A rack rail for a UPS needs a sliding rear half that ties its fixed front half to the rear post, at any length up to 371 mm beyond closed. Measured in mm with the rail closed, x back from the front post, y outward and z up, the fixed half offers a flat face at y 2 and guide channels out to y 10.5 between z 2 and z 80, ending at x 520; the upper guide's edge hangs to z 75.2, and the lower ones rise to z 6.8 at x 263–299 and to z 11 from x 405 back, the end stop. The post's face is at x 533, with M6 screws at y 10, z 7.95, 39.7 and 68.28; an M3 screw locks the halves at x 42, z 41, the post carries 139 N down and 59 N outward, up to 384 mm behind the fixed half's end, air must pass sideways, and 3,000 a year are used indoors.

A 2 mm S355 sheet with both long edges folded into open hems carries the post's load. Under the weight, hems of 27 mm², 70 mm apart, see 139 × 384 / (70 × 27) = 28 MPa. The outward push governs: I estimate 320 MPa, to be tested, against a yield of 355 MPa.

The hems are 8 mm wide and stand 77.5 mm apart overall, which leaves 0.5 mm of play in width and 0.5 mm in height in the guides. Behind x = 520 the web is taller, so it meets the guides' ends when closed.

A 5 mm tab ends at x = 34, and 34 + 371 = 405, the high guide's front edge. It passes over the 6.8 mm guide. It stays upright until the halves are nested, then is bent outward once. The lower hem's nose is slanted to ride back into the guide it has left.

The sheet is laser cut, folded and zinc plated. The ear holes lie 1.1 mm from the bend, so they are drilled after folding, and M6 nuts are welded behind them. Thirty-three slots pass the air.

The part in CadQuery (millimetres):

```python
"""Left rear member."""

import cadquery as cq
from math import copysign, cos, pi, radians, sin

LEFT = 1
T = 2
BEND_R, HEM_R = 0.8 * T, T
KNEE, HEM_KNEE = BEND_R + T, HEM_R + T  # outside radii
RELIEF_W = T
CLOSED_L = 533
HEIGHT = 82
PLAY = 0.5  # of the hems in the lips, sideways and upward
U, U_EDGE, U_GAP = 44.45, 6.35, 0.8
EAR_Z = T  # the foot of the ear, level with the foot of a 2U panel
EAR_W = 18.5
EAR_R = 3
FRONT_HOLES = [EAR_Z - U_GAP / 2 + n * U + z for n in range(2) for z in (U_EDGE, U / 2, U - U_EDGE)]
REAR_HOLES = FRONT_HOLES[::2]
HOLE_Y, HOLE_D = 10, 6.6
SLOT_L, SLOT_W = 27, 12
COLUMNS, COLUMN_PITCH = 11, 38
ROWS, ROW_PITCH = 3, 22
REAR_SLOT_X = 79
NOSE_X = 23
REAR_Z0 = T + PLAY / 2
REAR_Z1 = HEIGHT - REAR_Z0
TOP_HEM_H, LOW_HEM_H = 8, 10
LEAD_IN, LEAD_TURN = 6, 135  # the lower hem's nose is cut back round its curl, and so rides into the lips
TAB_X, TAB_W, TAB_RISE, TAB_LEG = NOSE_X + LEAD_IN, 5, 1, 2.5
TAB_END = TAB_X + TAB_W
TAB_UPRIGHT = TAB_RISE + pi / 2 * (BEND_R + T / 2) + TAB_LEG  # its length before it is bent
HEM_X = TAB_END + RELIEF_W
FRONT_L = 520
HEM_END = FRONT_L - RELIEF_W
SCREW_X, SCREW_Z = 42, HEIGHT / 2
SCREW_HOLE = 4


def flange(plane, start, heading, angle, radius, leg):
    """Section of a bend (angle, inside radius) and its leg; start and heading are those of the sheet's middle line."""
    (x, y), (hx, hy) = start, heading
    side, turn = copysign(1, angle), radians(abs(angle))
    ix, iy = -side * hy, side * hx  # towards the bend's centre
    cx, cy = x + ix * (radius + T / 2), y + iy * (radius + T / 2)

    def at(r, a, along=0):
        forward = r * sin(a) + along * cos(a)
        inward = along * sin(a) - r * cos(a)
        return cx + hx * forward + ix * inward, cy + hy * forward + iy * inward

    outer = radius + T
    section = plane.moveTo(*at(radius, 0)).threePointArc(at(radius, turn / 2), at(radius, turn))
    if leg:
        section = section.lineTo(*at(radius, turn, leg)).lineTo(*at(outer, turn, leg))
    return section.lineTo(*at(outer, turn)).threePointArc(at(outer, turn / 2), at(outer, 0)).close()


def slot_centres(first_x, columns):
    return [(first_x + i * COLUMN_PITCH, HEIGHT / 2 + (j - (ROWS - 1) / 2) * ROW_PITCH) for i in columns for j in range(ROWS)]


def across(x):
    """Workplane across the rail at x."""
    return cq.Workplane("YZ", origin=(x, 0, 0))


def handed(part, hand):
    return part if hand == LEFT else part.mirror("XZ")


hand = LEFT
tab_upright = False

middle, ear_x, bottom, top = 1.5 * T, CLOSED_L - KNEE, REAR_Z0 + HEM_KNEE, REAR_Z1 - HEM_KNEE
curl_y, leg_y = T + HEM_KNEE, T / 2 + 2 * HEM_KNEE

# Web; its higher rear end meets the ends of the lips when the rail is closed
web = (
    cq.Workplane("XZ", origin=(0, T, 0))
    .polyline([(NOSE_X, bottom), (FRONT_L, bottom), (FRONT_L, EAR_Z), (ear_x, EAR_Z), (ear_x, HEIGHT),
               (FRONT_L, HEIGHT), (FRONT_L, top), (NOSE_X, top)])
    .close()
    .extrude(-T)
)
web_holes = (
    cq.Workplane("XZ", origin=(0, T, 0))
    .pushPoints(slot_centres(REAR_SLOT_X, range(COLUMNS)))
    .slot2D(SLOT_L, SLOT_W)
    .extrude(-T)
    .pushPoints([(SCREW_X, SCREW_Z)])
    .circle(SCREW_HOLE / 2)
    .extrude(-T)
    .pushPoints([(HEM_END + RELIEF_W / 2, bottom), (HEM_END + RELIEF_W / 2, top)])
    .circle(RELIEF_W / 2)
    .extrude(-T)
)
web = web.cut(web_holes)

# Ear
ear = (
    flange(cq.Workplane("XY", origin=(0, 0, EAR_Z)), (ear_x, middle), (1, 0), 90, BEND_R, EAR_W - T - KNEE)
    .extrude(HEIGHT - EAR_Z)
    .edges("|X and >Y")
    .fillet(EAR_R)
)
ear_holes = across(CLOSED_L).pushPoints([(HOLE_Y, z) for z in REAR_HOLES]).circle(HOLE_D / 2).extrude(-T)
ear = ear.cut(ear_holes)

# Hems
top_hem = flange(across(NOSE_X), (middle, top), (0, 1), -180, HEM_R, TOP_HEM_H - HEM_KNEE).extrude(HEM_END - NOSE_X)
low_hem = flange(across(HEM_X), (middle, bottom), (0, -1), 180, HEM_R, LOW_HEM_H - HEM_KNEE).extrude(HEM_END - HEM_X)

# The lower hem's curl runs on under the tab, and ends in the lead-in
curl = flange(across(TAB_X), (middle, bottom), (0, -1), 180, HEM_R, 0).extrude(HEM_X - TAB_X)
twist = (
    cq.Workplane("YZ", origin=(TAB_X, curl_y, bottom))
    .moveTo(0, -HEM_KNEE)
    .rect(4 * HEM_KNEE, 2 * HEM_KNEE)
    .twistExtrude(-LEAD_IN, LEAD_TURN)
)
lead_in = flange(across(NOSE_X), (middle, bottom), (0, -1), 180, HEM_R, 0).extrude(LEAD_IN).intersect(twist)

# Stop tab
tab = cq.Workplane("XY", origin=(TAB_X, leg_y - T / 2, bottom)).box(
    TAB_W, T, TAB_UPRIGHT if tab_upright else TAB_RISE, centered=False
)
if not tab_upright:
    tab = tab.union(flange(across(TAB_X), (leg_y, bottom + TAB_RISE), (0, 1), -90, BEND_R, TAB_LEG).extrude(TAB_W))

member = web.union(ear).union(top_hem).union(low_hem).union(curl).union(lead_in).union(tab)

result = handed(member, hand)
```
